Trim for an underwater pool robot: each piece must give at least 1.7 N of lift and keep it at 3 m depth.

- Two pieces lie one behind the other in a side housing, in a pocket 23 mm deep.
- The pocket is symmetrical. From the middle of its straight lower edge, half its outline runs in mm through (145.5, 0), (145.5, 48), (106, 83) and (57, 87), then down into a rounded notch with its bottom at (0, 41).
- Two screw wells cross the pocket at 80 mm either side of the middle, 51.5 mm up. They taper from 11.4 to 11.8 mm across.
- The pieces must stay in place during assembly, before the housing is closed.
- Chlorinated water, for years.
- 80,000 pieces a year.

Lift comes from volume, so the piece fills the pocket's outline with 1 to 2.5 mm to spare. It is cut from rigid closed-cell PVC foam of 60 kg/m³, which takes up no water and stands the 0.3 bar at 3 m.

A flat outline suits a cutting die and sheet stock. At 11 mm thick, two layers use 22 of the 23 mm. The area is about 190 cm², so each piece displaces 0.21 litres and lifts about 1.9 N after its own weight.

The two holes are 11.2 mm across, 0.2 to 0.6 mm smaller than the wells. The foam is pushed over them and holds by friction, without glue. The notch has a 26 mm radius to follow the housing, and the corners are rounded.

CAD program (CadQuery, mm):

```python
"""Float. Closed-cell foam that trims the crawler, pushed over the housing's screw wells. The pocket's lower edge lies at y = 124.5, its middle at x = 0."""

import cadquery as cq

HOUSING_SCREWS = [(-80, 176), (80, 176)]
FLOAT_T = 11
FLOAT_HOLE = 11.2
FLOAT_EDGE, FLOAT_NOTCH = [(144, 126, 3), (144, 172, 5), (105, 206, 5), (57, 210, 5)], (0, 152, 26)

FLOAT = [*FLOAT_EDGE, FLOAT_NOTCH] + [(-x, y, r) for x, y, r in FLOAT_EDGE[::-1]]

foam = (
    cq.Workplane("XY")
    .polyline([(x, y) for x, y, _ in FLOAT])
    .close()
    .pushPoints(HOUSING_SCREWS)
    .circle(FLOAT_HOLE / 2)
    .extrude(FLOAT_T)
)

for x, y, r in FLOAT:
    corner = cq.selectors.NearestToPointSelector((x, y, FLOAT_T / 2))
    foam = foam.edges("|Z").edges(corner).fillet(r)

result = foam
```
